On top of a servomotor's housing, a plate has to close the leads' opening and carry the power connector, sealed to IP65 against hosing; we need 3,000 a year. Measured from the centre of that opening (26 mm along the motor, 28 across), with x to the rear, the flat pad is 60 wide and ends at x = 24, its M5 threads are at x = −30 and 6, 21.5 to either side and 6.7 deep, and an earth screw at x = −32 stands 5.3 mm high. The connector's axis is at x = −6.5; it has a 25.5 mm square flange with an O-ring under it, a pilot for a 17 mm bore, and four M3 screws on a 19.8 mm square that reach 4.5 mm below the flange.

The plate is a shallow lid with bosses inside, which die casting in A380 gives without milling; only the holes are drilled and tapped.

It measures 75 × 54 × 10.5 mm. A 3.5 mm lid leaves 7 mm of room beneath, enough for the 5.3 mm earth screw and the leads. The M3 screws need more depth than the lid has, so four bosses hang 5 mm below it and take threads 6 mm deep. These are blind, so no water follows the screws.

Underneath, a 1.5 mm lip and a foot round each M5 hole stand on the pad. Inside them a recess 0.8 mm deep takes a 1 mm gasket, which the metal stops from being crushed. The gasket passes inside the M5 holes, so their screws need no seals. The sides have 1.5° of draft.

CAD program (build123d, mm):

```python
"""Plug plate. x points to the rear and z up from the pad; the origin is the middle of the underside, at x = -15.5 from the opening's centre.

PLATE_AT, POWER_PLUG_AT and the screws' 136 and 172 are measured from the motor's front flange face, which puts the opening's centre at 166.
"""

import functools
import math
from build123d import *

DRAFT, CORE_DRAFT, DEEP_DRAFT = 1.2, 2.5, 1.8  # degrees: outside, inside, and in deep pockets
CAST_R, RIB_R = 0.8, 0.6  # in the corners of castings, and at the roots of their ribs and bosses
M5_CLEAR = 5.5
GASKET_GAP = 0.8
PLATE_AT, PLATE_L, PLATE_W, PLATE_T, PLATE_R = 150.5, 75, 54, 10.5, 3
PLATE_SCREWS = [(at - PLATE_AT, side * 21.5) for at in (136, 172) for side in (-1, 1)]
PLATE_LID, PLATE_WALL, PLATE_LIP, PLATE_FOOT, PLUG_BOSS_L = 3.5, 5, 1.5, 7.5, 5
POWER_PLUG_AT = 159.5
PLUG_PITCH = 19.8
PLUG_BORE = 17
TAPPED = {3: 6, 4: 10, 5: 13}  # depth of blind threads
BOSS_D = 10
ON_BASE = (Align.CENTER, Align.CENTER, Align.MIN)
HANGING = (Align.CENTER, Align.CENTER, Align.MAX)


def polar(radius, angle):
    return radius * math.cos(math.radians(angle)), radius * math.sin(math.radians(angle))


def spun(point, angle):
    c, s = polar(1, angle)
    return point[0] * c - point[1] * s, point[0] * s + point[1] * c


def corners(pitch):
    return [spun((pitch / 2, pitch / 2), 90 * k) for k in range(4)]


def core(outline, depth, draft=DEEP_DRAFT):
    """A drafted core with a rounded tip; a negative depth goes down from the outline."""
    with BuildPart() as pin:
        extrude(outline, depth, taper=draft)
        fillet(pin.edges().group_by(Axis.Z)[-1 if depth > 0 else 0], CAST_R)
    return pin.part


PLUG_ON_PLATE = POWER_PLUG_AT - PLATE_AT


def plate_room():
    with BuildSketch(Plane.XY.offset(GASKET_GAP)) as room:
        Rectangle(PLATE_L - 2 * PLATE_WALL, PLATE_W - 2 * PLATE_WALL)
        with Locations(*[(x, y + math.copysign(BOSS_D / 2, y)) for x, y in PLATE_SCREWS]):
            SlotCenterToCenter(BOSS_D, BOSS_D + 2, rotation=90, mode=Mode.SUBTRACT)
        for amount in (-1.8, 1.8):  # rounds its corners
            offset(amount=amount)
    return core(room.sketch, PLATE_T - PLATE_LID - GASKET_GAP, CORE_DRAFT + 1)


def plate_recess(inset=0):
    """The gasket's room: inside the lip, and inside the feet that the screws clamp."""
    with BuildSketch() as recess:
        RectangleRounded(PLATE_L - 2 * (PLATE_LIP + inset), PLATE_W - 2 * (PLATE_LIP + inset), PLATE_R - 1)
        with Locations(*[(x, y + math.copysign(BOSS_D / 2, y)) for x, y in PLATE_SCREWS]):
            SlotCenterToCenter(BOSS_D, PLATE_FOOT + 2 * inset, rotation=90, mode=Mode.SUBTRACT)
    return recess.sketch


@functools.cache
def plug_plate_casting():
    with BuildPart() as plate:
        with BuildSketch():
            RectangleRounded(PLATE_L, PLATE_W, PLATE_R)
        extrude(amount=PLATE_T, taper=DRAFT + 0.3)
        fillet(plate.edges().group_by(Axis.Z)[-1], 0.8)
        extrude(plate_recess(), GASKET_GAP, taper=5, mode=Mode.SUBTRACT)
        add(plate_room(), mode=Mode.SUBTRACT)
        with BuildSketch(Plane.XY.offset(PLATE_T - PLATE_LID)):  # bosses for the plug's screws
            with Locations(*[(PLUG_ON_PLATE + x, y) for x, y in corners(PLUG_PITCH)]):
                Circle(3.6)
        extrude(amount=-PLUG_BOSS_L, taper=5)
        fillet(plate.edges().filter_by(GeomType.CIRCLE).filter_by(lambda edge: edge.is_closed).group_by(Axis.Z)[-1], RIB_R)
        with Locations((PLUG_ON_PLATE, 0, PLATE_T)):
            Cone(PLUG_BORE / 2 + 0.3, PLUG_BORE / 2, PLATE_LID + 1, align=HANGING, mode=Mode.SUBTRACT)
        with Locations(*PLATE_SCREWS):  # cored, then drilled
            Cone(M5_CLEAR / 2 - 0.7, M5_CLEAR / 2 - 0.3, PLATE_T, align=ON_BASE, mode=Mode.SUBTRACT)
    return plate.part


with BuildPart() as plate:
    add(plug_plate_casting())
    with BuildSketch():
        with Locations(*PLATE_SCREWS):
            Circle(M5_CLEAR / 2)
    extrude(amount=PLATE_T, mode=Mode.SUBTRACT)
    with Locations(*[(PLUG_ON_PLATE + x, y, PLATE_T) for x, y in corners(PLUG_PITCH)]):
        Hole(3 / 2, TAPPED[3])  # M3

result = plate.part
```
